The front roller of a toy turns on a loose steel pin that lies in two open-topped cradles. Please design the part that holds the pin down.

Measure from the middle of the pin's axis. The pin is 2 across and 16 long, along x. The cradles' tops are level with the top of the pin and run from x 3.8 to 11 on each side. The roller between them is 12 in diameter and 7 wide, and must turn freely. Two chassis bosses, 4.8 across, stand at x ±13 with their tops 7 above the axis; they take 2.3 tapping screws from above.

When someone presses on the toy's head, the floor pushes the roller up with 32 N. A fall from 850 mm can strike it harder. We make 100,000 toys a year.

The pin has to be held beside the roller, and the bosses stand further out, so the part is a bridge: a plate 34.4 by 8.4 mm and 1.8 thick, with two legs 6 mm long. The legs bear on the pin at x ±5.7, clear of the roller's sides, and the plate passes 1 mm above its tread.

Each leg takes 16 N at 7.3 mm from its screw, or 117 N·mm. The flat plate alone would see 26 MPa. Two ribs, 5 mm high along its upper edges, reduce that to about 5 MPa, which leaves a reserve for falls. They slope down toward the screws, so the driver has room.

ABS is stiff enough for this. Ribs and legs point along the mould's draw, and the holes are plain 2.6 mm clearance holes, so no slides are needed.

The model, in build123d:

```python
"""Idler cap. A ribbed bridge, whose two legs bear on the idler's pin. z points down from the face under its screws' heads."""

from build123d import *

WALL = 1.8  # plate and legs
RIB = 1.3
PLAY = 0.1  # keeps the ribs in from the plate's edges
LEAST_DRAFT = 0.6
CLEAR = 2.6
IDLER_D = 12
IDLER_W = 7
IDLER_SCREW_X = 13
IDLER_CAP_Z = 13
IDLER_CAP_W = 8.4
IDLER_CAP_RIB = (27, 5)
PIN_D = 2


def both_sides(shape):
    return [shape, shape.mirror(Plane.YZ)]


def blade(plane, u0, u1, v0, v1, length, draft=LEAST_DRAFT):
    """A rib that starts on a plane and thickens along its normal."""
    return Solid.extrude_taper(Face(Wire.make_polygon([plane.from_local_coords(p) for p in ((u0, v0), (u1, v0), (u1, v1), (u0, v1))])), plane.z_dir * length, -draft)


IDLER_Z = IDLER_D / 2


def tower(x, y, wide, long, top, bottom=0.0, draft=LEAST_DRAFT):
    """A box that is wide by long at z = top and widens toward z = bottom."""
    return blade(Plane((x, y, top), x_dir=(1, 0, 0), z_dir=(0, 0, -1)), -wide / 2, wide / 2, -long / 2, long / 2, top - bottom, draft)


def stiffeners(long, high, bar):
    """Two ribs that stand on z = 0 along the edges of a bar of that width, and fall toward their ends."""
    with BuildPart() as rib:
        with BuildSketch(Plane.XZ):
            Trapezoid(long, high, 32, align=(Align.CENTER, Align.MIN))
        extrude(amount=bar)
        add(tower(0, RIB / 2 + PLAY - bar / 2, long, RIB - PLAY, high), mode=Mode.INTERSECT)
    return [rib.part, rib.part.mirror(Plane.XZ)]


with BuildPart() as cap:
    with BuildSketch():
        SlotCenterToCenter(2 * IDLER_SCREW_X, IDLER_CAP_W)
        with GridLocations(2 * IDLER_SCREW_X, 1, 2, 1):
            Circle(CLEAR / 2, mode=Mode.SUBTRACT)
    extrude(amount=WALL)
    add(both_sides(tower(IDLER_W / 2 + 2.2, 0, WALL, 4.4, WALL + IDLER_CAP_Z - IDLER_Z - PIN_D / 2, 1)))
    add([rib.mirror(Plane.XY) for rib in stiffeners(*IDLER_CAP_RIB, IDLER_CAP_W)])

result = cap.part
```
